Under each overhanging side of an underwater robot's top plate there is room for buoyancy: at least 4.5 kg of lift a side in seawater, down to 50 m. Measure x outward from the frame's side wall and y rearward from the lifting eye.

The plate's edge is at x 145, and its rear corner has a radius of 200 mm about x -55, y 350; nothing may stick out past it. The plate has three countersunk M8 holes at x 70 and y -30, 180 and 390. The eye's nut hangs under the plate at x 15, y 0, with a 16 mm washer, and a spanner must reach it. Keep between y -130 and 470, and within 100 mm below the plate, as trim blocks and a moving belt lie beneath. On the left side one trim block, 20 mm thick, covers x 5 to 135 and y 0 to 160. One shape should serve both sides; 40 a year.

Rigid closed-cell foam of 80 kg/m³ gives 0.945 kg of lift a litre, so each side needs 4.8 litres. A slab 138 x 570 x 73 mm, less its corners and holes, holds 5.5 litres and lifts 5.2 kg.

It starts 1 mm from the wall and ends 6 mm inside the plate's edge. The outer rear corner is rounded by 70 mm, which keeps it about 2 mm inside the plate's own corner; the front one is rounded by 50 mm.

A bay 30 mm deep and 36 mm wide in the inner edge clears the eye's nut and washer. It runs through the full thickness, so a socket spanner comes up from below. On the left the trim block that starts at y 0 would cover the bay's rear half and stop the socket. The block's designer is therefore asked to cut its corner away to x 31 and y 18, in line with the bay, before it is bonded on; this costs less than 10 g of lift.

Three 9 mm holes pass straight through for long M8 screws, which need wide washers underneath because foam dents. As everything is cut square through the slab, the same float turned over fits the other side. It is routed, and drilled in a jig.

The part in CadQuery (millimetres):

```python
"""Wing float. Rigid foam under the top plate's overhang, with a bay for the lifting eye's nut; turned over for the left side.
Drawn for the right side: x = 0 is the float's inner edge, 1 mm out from the wall, y = 0 is at the eye, and z rises from the underside. WING_X and WING_BOLT_X count from the robot's centreline."""

import cadquery as cq

CLEAR = {3: 3.4, 4: 4.5, 5: 5.5, 6: 6.6, 8: 9}
FLOAT_T = 73
WING_X, WING_W, WING_YS, WING_BOLT_X, WING_BOLT_YS = 336, 138, (-120, 450), 405, (-30, 180, 390)

front, rear = WING_YS
bay = (
    cq.Workplane("XY")
    .box(30, 36, FLOAT_T, centered=(False, True, False))
    .edges("|Z and >X").fillet(10)
)
piece = (
    cq.Workplane("XY", origin=(0, front, 0))
    .box(WING_W, rear - front, FLOAT_T, centered=False)
    .edges("|Z and >X and <Y").fillet(50)
    .edges("|Z and >X and >Y").fillet(70)
    .cut(bay)
    .faces(">Z").workplane(origin=(0, 0, FLOAT_T))
    .pushPoints([(WING_BOLT_X - WING_X, y) for y in WING_BOLT_YS])
    .hole(CLEAR[8])
)

result = piece
```
